The payload deck of our drone hangs below the body on one central column, which is your part. Heights are from the underside of the body's bottom plate.

- **Above:** the plate is 2 mm thick, with a 31.3 mm hole in the middle and four 4.5 mm holes on a 42 mm circle. A circuit board lies 6 mm over it.
- **Below:** the deck's top face is at −57 mm, with a 14 mm hole and four 4.5 mm holes on a 22 mm circle, at the same angles as the plate's four.
- **Beside:** a solenoid valve's coil comes within 23 mm of the axis, up to 22 mm above the deck.

Two thin leads come down through a hole in the board and two come in sideways under it; all four pass down the middle. A lance under the deck can be pushed sideways with 12 N, 850 mm below the datum. 20 a year, used outdoors.

At the deck the lance's push gives 12 × 0.793 = 9.5 N m. Over the 15.6 mm between screw pairs that is about 305 N per M4 screw, easy for a thread in aluminium. The part is turned from 6061 bar and drilled from both ends.

The neck is 30 mm across: the 22 mm screw circle then has 2 mm of metal outside the threads and 2 mm towards the 14 mm bore. It stays straight for 22 mm, which clears the valve by 8 mm, and then widens to 54 mm to take the 42 mm circle. The rim is 13 mm deep, so the upper screw holes end inside it.

A 31 mm spigot, 2 mm high, centres the pylon and ends flush with the plate. The bore opens to 26 mm at the top, where two of the leads bend in.

CAD program (build123d, mm):

```python
"""Pylon. Its foot stands on the deck at z = 0, and z runs up; the underside of the body's bottom plate is at z = 57."""

import math
from build123d import *

HUB_Z = 870  # the arms' plane above the nozzle's tip
PLATE_T = 2
PITCH = {2: 0.4, 3: 0.5, 4: 0.7, 5: 0.8, 6: 1, 10: 1, 12: 1}
LEAD_IN = 0.5
CLAMP_H = 18
BELLY_Z = HUB_Z - CLAMP_H - PLATE_T
DECK_LOW, DECK_GAP = 763, 25
DECK_HIGH = DECK_LOW + PLATE_T + DECK_GAP
UPPER_DECK_T = 3  # it takes the lance's whole moment into the pylon's neck
DECK_TOP = DECK_HIGH + UPPER_DECK_T
PYLON_H = BELLY_Z - DECK_TOP
PYLON_D, PYLON_NECK, PYLON_NECK_H, PYLON_RIM = 54, 30, 22, 13
PYLON_BORE, PYLON_CAVITY, PYLON_CAVITY_H, PYLON_SPIGOT = 14, 26, 24, 31
PYLON_TOP_PCD, PYLON_FOOT_PCD = 42, 22


def polar(r, angle):
    return r * math.cos(math.radians(angle)), r * math.sin(math.radians(angle))


def circle_of(pcd):
    """Four holes on a pitch circle."""
    return [polar(pcd / 2, 45 + 90 * k) for k in range(4)]


def half_section(points):
    """The half section of a round piece, from its (radius, z) corners."""
    with BuildSketch(Plane.XZ) as section:
        with BuildLine():
            Polyline(*points, close=True)
        make_face()
    return section.sketch


def tapped(size, depth, drilled=None):
    """The room of a tapped hole that goes down from the origin."""
    core = (size - PITCH[size]) / 2
    drilled = drilled or depth + 3 * PITCH[size]
    with BuildPart() as room:
        revolve(half_section([(0, 0), (size / 2, 0), (size / 2, -depth), (core, -depth), (core, -drilled), (0, -drilled - 0.6 * core)]), Axis.Z)
    return room.part


PYLON_OUTSIDE = [(PYLON_NECK / 2 - LEAD_IN, 0), (PYLON_NECK / 2, LEAD_IN), (PYLON_NECK / 2, PYLON_NECK_H), (PYLON_D / 2, PYLON_H - PYLON_RIM), (PYLON_D / 2, PYLON_H),
                 (PYLON_SPIGOT / 2, PYLON_H), (PYLON_SPIGOT / 2, PYLON_H + PLATE_T - LEAD_IN), (PYLON_SPIGOT / 2 - LEAD_IN, PYLON_H + PLATE_T)]
PYLON_INSIDE = [(PYLON_CAVITY / 2 + LEAD_IN, PYLON_H + PLATE_T), (PYLON_CAVITY / 2, PYLON_H + PLATE_T - LEAD_IN), (PYLON_CAVITY / 2, PYLON_H - PYLON_CAVITY_H + 8),
                (PYLON_BORE / 2, PYLON_H - PYLON_CAVITY_H - 4), (PYLON_BORE / 2, 0)]
PYLON_THREAD = 9

with BuildPart() as pylon:
    revolve(half_section(PYLON_OUTSIDE + PYLON_INSIDE), Axis.Z)
    with Locations(*[Pos(x, y, PYLON_H) for x, y in circle_of(PYLON_TOP_PCD)], *[Pos(x, y, 0) * Rot(180, 0, 0) for x, y in circle_of(PYLON_FOOT_PCD)]):
        add(tapped(4, PYLON_THREAD), mode=Mode.SUBTRACT)

result = pylon.part
```
